- Middle of a two-wheel teaching robot that children build by hand. 50 a year; up to 60 °C.
- Datum: floor under mid-axle, x forward, z up, mm. End faces at x −40.5 and 78.
- Wheels: 60 diameter, axle z 30, |y| 36.8–42.8; their 10 mm hubs reach in to |y| 34.3.
- Motor cradles rise from below: tongues |y| 11.8–14.3, tips x −37.8 and 75.3, top z 40. Their floors stop at z 17.5; gearbox tops z 41.25, x −11.3–26.3, |y| 14.5–33.3.
- Cradle clips on faces y ±50, x −28.5 and 66.3: two prongs each, 7.5 x 1.6, 12.5 apart, underside z 19.6.
- End modules lower on, resting at z 45: dovetails y ±26, 8–12 wide, 3.5 deep. Catch notch 5–10 left of centre looking outward, ledge z 21.1; 23 N lift.
- Controller 54 x 63.5 x 1.6, centre x −1.3, underside z 45; holes 3.2 at 48.6 x 58.1; chips beneath, and servo headers' solder tails, 1.4 long, at x −12.2 to −7.2, y ±30.4.
- Hand on deck: 50 N.

Everything meets here, so the part is an open-bottomed box: a 2.6 mm deck on 5 mm walls. Printed PETG suits 50 a year and stands 60 °C. It prints upright, which keeps the dovetails and cradle grooves vertical and lets the springs bend along their layers. The deck needs supports.

Slots of 66.8 x 12 mm let the wheels through. Pads under the deck meet the gearbox tops, so the wheels' share of a hand's load bypasses the cradles.

Each end wall contains a catch leaf, 1.6 mm thick and 16 mm high. A 23 N lift gives 23 x 17.8 / 68 = 6 MPa at its root. A ring draws it back.

The controller's front edge tucks under a rail. Two 2.8 mm studs locate its rear holes, and hooks on 1.8 mm spring arms overlap its sides by 0.8 mm. A 38 x 46 mm window clears the chips and admits a finger to push the board out.

The part in build123d (millimetres):

```python
"""Central body."""

import math
from build123d import *

SLIDE = 0.2  # clearance a side in printed slides
LEAD = 0.5  # lead-in chamfers
PRELOAD = 0.2  # springs are drawn so far into what they press on
AXLE_Z = 30
BODY_REAR, BODY_FRONT = -40.5, 78
BODY_W = 100
BODY_Z, DECK_Z = 17.5, 45
WALL, DECK = 5, 2.6
UNDER_DECK = DECK_Z - DECK
CENTRE_SLOT_W = 11.6
WHEEL_SLOT_L, WHEEL_SLOT_W = 66.8, 12
INNER_Y = BODY_W / 2 - WALL
RAIL_X, RAIL_W, RAIL_H = 25, 4.5, 4.4
RAIL_L = 2 * (INNER_Y - WHEEL_SLOT_W)
RAIL_GROOVE = 1.9
WINDOW_X, WINDOW_L, WINDOW_W = -4, 38, 46  # room for the parts under the controller, and for a finger that pushes it out
STUD_H = 1.6  # two studs locate the controller's rear holes
HOOK_X, HOOK_T, HOOK_OVER = (-18.5, -14.5), 3, 0.8  # a hook bears on each side edge of the controller; the wheel's rim ends its travel
HOOK_RAMP, HOOK_LEAD = 40, 30  # the ramp presses the board down and lets go to a firm push from below; the lead-in lies above it
ARM_T, ARM_H, ARM_SLIT = 1.8, 11, 0.7  # the hooks' spring arms, rooted in the rear wall
BOARD_PLAY = 0.2  # over the controller, under the rail
TAIL_ROOM, TAIL_DEEP = 1.5, 2  # round and under the servo headers' solder tails
PAD_X, PAD_Y = (-14.5, 24), (WINDOW_W / 2, 32)  # pads under the deck that bear on the gearboxes
DECK_RIB_END = -12  # a rib runs from the rear wall to each pad
DOVETAIL_Y, DOVETAIL_ROOT, DOVETAIL_TIP, DOVETAIL_DEEP = 26, 8, 12, 3.5
SEAT_H, SEAT_TAPER, SEAT_PLAY = 4.5, 2, 0.1  # the rail's foot and the socket's head close to a push fit over the last of the slide, so that a module hardly rocks
LEAF_Y, LEAF_T, LEAF_H, LEAF_GAP = (-10.3, 9.5), 1.6, 16, 0.8  # catch leaf in the end wall, from root to tip
LEAF_TRAVEL = (0.7, 1.9)  # at its middle and its tip; then it lies on the wall behind it
RING_Y, RING_D, RING_T, RING_H, STEM_W = 4.7, 10, 1.5, 6, 3  # a fingertip draws the leaf back by this ring
DETENT_Z, DETENT_W, DETENT_H = 21.6, 4, 1.2
MOTOR_Y = 23.9
GEARBOX_T = 18.8
GEARBOX_H = 22.5
SPINE_T, SPINE_TOP, SPINE_TONGUE = 2.5, 40, 2.5
SPINE_Y = MOTOR_Y - GEARBOX_T / 2 - SLIDE  # the face toward the gearbox
CLIP_X = (-28.5, 66.3)
CLIP_L = 20
PRONG_Z = 19.6
PRONG_T = 1.6
PRONG_W = 7.5
BOARD_X, BOARD_L, BOARD_W, BOARD_T = -1.3, 54, 63.5, 1.6
BOARD_HOLE, BOARD_INSET = 3.2, 2.7
BOARD_HOLES = [(sx * (BOARD_L / 2 - BOARD_INSET), sy * (BOARD_W / 2 - BOARD_INSET)) for sx in (-1, 1) for sy in (-1, 1)]
SERVO_PITCH = 2.54
SERVO_AT = [(-8.4, 30.4), (-8.4, -30.4)]
REAR_END = Location((BODY_REAR, 0, 0), (0, 0, 180))
FRONT_END = Location((BODY_FRONT, 0, 0))
SIDES = (1, -1)


def block(x, y, z, mode=Mode.ADD):
    """A box between two values on each axis, in the open builder."""
    with Locations((sum(x) / 2, sum(y) / 2, sum(z) / 2)):
        Box(abs(x[1] - x[0]), abs(y[1] - y[0]), abs(z[1] - z[0]), mode=mode)


def both(width):
    """The two ends of a width that is centred on zero."""
    return -width / 2, width / 2


def across(y):
    """The x-z plane at y; a sketch on it extrudes toward -y."""
    return Plane.XZ.offset(-y)


def outline(plane, *points):
    """A polygon on a plane."""
    with BuildSketch(plane) as sketch:
        with BuildLine():
            Polyline(*points, close=True)
        make_face()
    return sketch.sketch


def dovetail(y, z, grow=0):
    """The section of an end rail at height z, grown for its socket or shrunk for its lead-in."""
    flare = (DOVETAIL_TIP - DOVETAIL_ROOT) / 2 / DOVETAIL_DEEP
    root, deep = DOVETAIL_ROOT / 2 + grow * math.hypot(1, flare), DOVETAIL_DEEP + grow
    tip = root + flare * deep
    return outline(Plane.XY.offset(z), (0, y - root), (deep, y - tip), (deep, y + tip), (0, y + root))


def detent(grow=0, room=0):
    """The catch's nose, with a 20 degree ramp on top and a square ledge underneath; grown, it is the module's notch."""
    out, low = DETENT_H + grow, DETENT_Z - room
    return outline(across(LEAF_Y[1] + 2 * grow), (0, low), (out, low), (out, DETENT_Z + 1 + grow), (0, DETENT_Z + 1 + grow + out / math.tan(math.radians(20))))


with BuildPart() as rails:
    for y in (DOVETAIL_Y, -DOVETAIL_Y):
        sections = ((BODY_Z, SLIDE - SEAT_PLAY), (BODY_Z + SEAT_H, SLIDE - SEAT_PLAY), (BODY_Z + SEAT_H + SEAT_TAPER, 0), (DECK_Z - SEAT_TAPER, 0), (DECK_Z - 2 * SLIDE, -LEAD))
        loft([dovetail(y, z, grow) for z, grow in sections], ruled=True)
with BuildPart() as leaf:
    block((-LEAF_T, 0), LEAF_Y, (BODY_Z, BODY_Z + LEAF_H))
    extrude(detent(), amount=DETENT_W, dir=(0, -1, 0))
    reach = WALL + LEAF_GAP + RING_T + RING_D / 2
    with BuildSketch(Plane.XY.offset(BODY_Z)):
        with Locations((-reach, RING_Y)):
            Circle(RING_D / 2 + RING_T)
            Rectangle(reach, STEM_W, align=(Align.MIN, Align.CENTER))
            Circle(RING_D / 2, mode=Mode.SUBTRACT)
    extrude(amount=RING_H)
with BuildPart() as reliefs:
    root, end, eaves = LEAF_Y[0], LEAF_Y[1] + LEAF_GAP, BODY_Z + LEAF_H + LEAF_GAP
    shallow, deep = (LEAF_T + travel for travel in LEAF_TRAVEL)
    extrude(outline(across(end), (0, BODY_Z), (-deep, BODY_Z), (-deep, eaves), (0, eaves + deep)), amount=end - root, dir=(0, -1, 0))
    backing = outline(Plane.XY.offset(BODY_Z), (0, root), (-shallow, root), (-shallow, 0), (-deep, end), (0, end))
    extrude(backing, amount=DECK_Z - BODY_Z, dir=(0, 0, 1), mode=Mode.INTERSECT)
    block((-WALL, 0), [RING_Y + edge for edge in both(STEM_W + 2 * LEAF_GAP)], (BODY_Z, BODY_Z + RING_H + LEAF_GAP))
    for side in SIDES:  # grooves for the motor holders
        near, far = side * (SPINE_Y - SPINE_T - SLIDE), side * (SPINE_Y + SLIDE)
        roof = ((near + far) / 2, SPINE_TOP + 2)
        groove = outline(Plane.YZ.offset(-WALL), (near - side * LEAD, BODY_Z), (far + side * LEAD, BODY_Z), (far, BODY_Z + LEAD), (far, SPINE_TOP + LEAD), roof, (near, SPINE_TOP + LEAD), (near, BODY_Z + LEAD))
        extrude(groove, amount=SPINE_TONGUE, dir=(1, 0, 0))
with BuildPart() as body:
    inside = (BODY_REAR + WALL, BODY_FRONT - WALL)
    block((BODY_REAR, BODY_FRONT), both(BODY_W), (BODY_Z, DECK_Z))
    block(inside, both(2 * INNER_Y), (BODY_Z, UNDER_DECK), Mode.SUBTRACT)
    with BuildSketch(Plane.XY.offset(DECK_Z)):
        with Locations((sum(inside) / 2, 0)):
            Rectangle(inside[1] - inside[0], CENTRE_SLOT_W)
        with GridLocations(0, 2 * INNER_Y - WHEEL_SLOT_W, 1, 2):
            Rectangle(WHEEL_SLOT_L, WHEEL_SLOT_W)
        with Locations((WINDOW_X, 0)):
            RectangleRounded(WINDOW_L, WINDOW_W, 3)
    extrude(amount=-DECK, mode=Mode.SUBTRACT)
    # The controller tucks under the rail, drops over two studs and clicks under two hooks
    back, front, top = RAIL_X + RAIL_GROOVE, RAIL_X + RAIL_W, DECK_Z + RAIL_H
    lip = DECK_Z + BOARD_T + BOARD_X + BOARD_L / 2 - RAIL_X + BOARD_PLAY  # the 45 degree lip lies over the board's front edge
    rail = outline(across(0), (back, DECK_Z), (front, DECK_Z), (front, top), (RAIL_X, top), (RAIL_X, lip), (back, lip - RAIL_GROOVE))
    extrude(rail, amount=RAIL_L / 2, both=True)
    with BuildSketch(Plane.XY.offset(DECK_Z)):
        with Locations(*[(BOARD_X + x, y) for x, y in BOARD_HOLES if x < 0]):
            Circle(BOARD_HOLE / 2 - SLIDE)
    extrude(amount=STUD_H)
    chamfer(body.edges(Select.LAST).filter_by(GeomType.CIRCLE).group_by(Axis.Z)[-1], 0.3)
    edge, low = INNER_Y - WHEEL_SLOT_W, DECK_Z - ARM_H
    slit = edge - ARM_T - ARM_SLIT
    face, tip = BOARD_W / 2 + SLIDE, BOARD_W / 2 - HOOK_OVER
    ramp, lead = (1 / math.tan(math.radians(angle)) for angle in (HOOK_RAMP, HOOK_LEAD))
    point = DECK_Z + BOARD_T + (HOOK_OVER - PRELOAD) * ramp
    heel, crest = face + HOOK_T, point + (face - tip) * lead
    hook = ((edge - ARM_T, DECK_Z - HOOK_T), (edge, DECK_Z - HOOK_T), (heel, DECK_Z), (heel, crest), (face, crest), (tip, point), (face, point - (face - tip) * ramp), (face, DECK_Z), (edge - ARM_T, DECK_Z))
    for side, (header_x, header_y) in zip(SIDES, SERVO_AT):
        block(PAD_X, [side * y for y in PAD_Y], (AXLE_Z + GEARBOX_H / 2, UNDER_DECK))
        block((inside[0], DECK_RIB_END), (side * PAD_Y[0], side * slit), (low, UNDER_DECK))
        block((inside[0], HOOK_X[1] + ARM_SLIT), (side * slit, side * edge), (low, DECK_Z), Mode.SUBTRACT)
        block((HOOK_X[1], BOARD_X + header_x + SERVO_PITCH + TAIL_ROOM), (header_y - side * TAIL_ROOM, side * edge), (DECK_Z - TAIL_DEEP, DECK_Z), Mode.SUBTRACT)
        block((inside[0], HOOK_X[1]), (side * (edge - ARM_T), side * edge), (low, DECK_Z))
        extrude(outline(Plane.YZ.offset(HOOK_X[0]), *[(side * y, z) for y, z in hook]), amount=HOOK_X[1] - HOOK_X[0], dir=(1, 0, 0))
    with BuildSketch(Plane.XY.offset(PRONG_Z)):  # slots for the clips' prongs
        with Locations(*[(x, side * (BODY_W - WALL) / 2) for x in CLIP_X for side in SIDES]):
            with GridLocations(CLIP_L - PRONG_W, 0, 2, 1):
                Rectangle(PRONG_W + 2 * SLIDE, WALL)
    extrude(amount=PRONG_T + 2 * SLIDE, mode=Mode.SUBTRACT)
    with Locations(REAR_END, FRONT_END):
        add(reliefs.part, mode=Mode.SUBTRACT)
        add(leaf.part)
        add(rails.part)

result = body.part
```
